- A straight edge against which sheet-metal boxes are pushed before a seam is welded along their bottom corner.
- It spans 1,692 mm between the inner faces of two upright steel ears.
- Each ear holds it with two M6 screws, one 13 mm above and one 13 mm below its centre line. An end plug with the threads is welded into or onto each end.
- Its centre line is 58 mm above the table. At least 30 mm must stay open underneath for the welding nozzle.
- A box may push with 100 N at mid-length; the bar may give by 0.5 mm at most.
- Spatter and knocks from box edges.
- 100 a year.

Stiffness decides this bar. Taken as simply supported, a 40 mm square tube with 2 mm walls would bend 0.69 mm under 100 N. A 50 mm tube with the same wall has a second moment of about 141,500 mm⁴ and bends 100 x 1,692³ / (48 x 210,000 x 141,500) = 0.34 mm.

Its underside is then 58 - 25 = 33 mm above the table, which keeps the nozzle's gap. A much larger tube would close it.

I use S235, since aluminium of the same section would bend three times as far. The tube weighs about 5 kg. It is sawn square to 1,692 mm and otherwise left plain: the hollow ends take the threaded plugs, and the flat rear side is the stop face.

The model, in CadQuery:

```python
"""Stop bar."""

import cadquery as cq

TUBE, LIGHT_WALL, TUBE_R = 50, 2, 4
WIDTH = 1700
EAR_T = 4
BAR_L = WIDTH - 2 * EAR_T


def tube(length, w=TUBE, h=TUBE, wall=LIGHT_WALL):
    """Hollow section along x."""
    outer = cq.Workplane("XY").box(length, w, h).edges("|X").fillet(TUBE_R)
    inner = (
        cq.Workplane("XY")
        .box(length, w - 2 * wall, h - 2 * wall)
        .edges("|X")
        .fillet(TUBE_R - wall)
    )
    return outer.cut(inner)


bar = tube(BAR_L)

result = bar
```
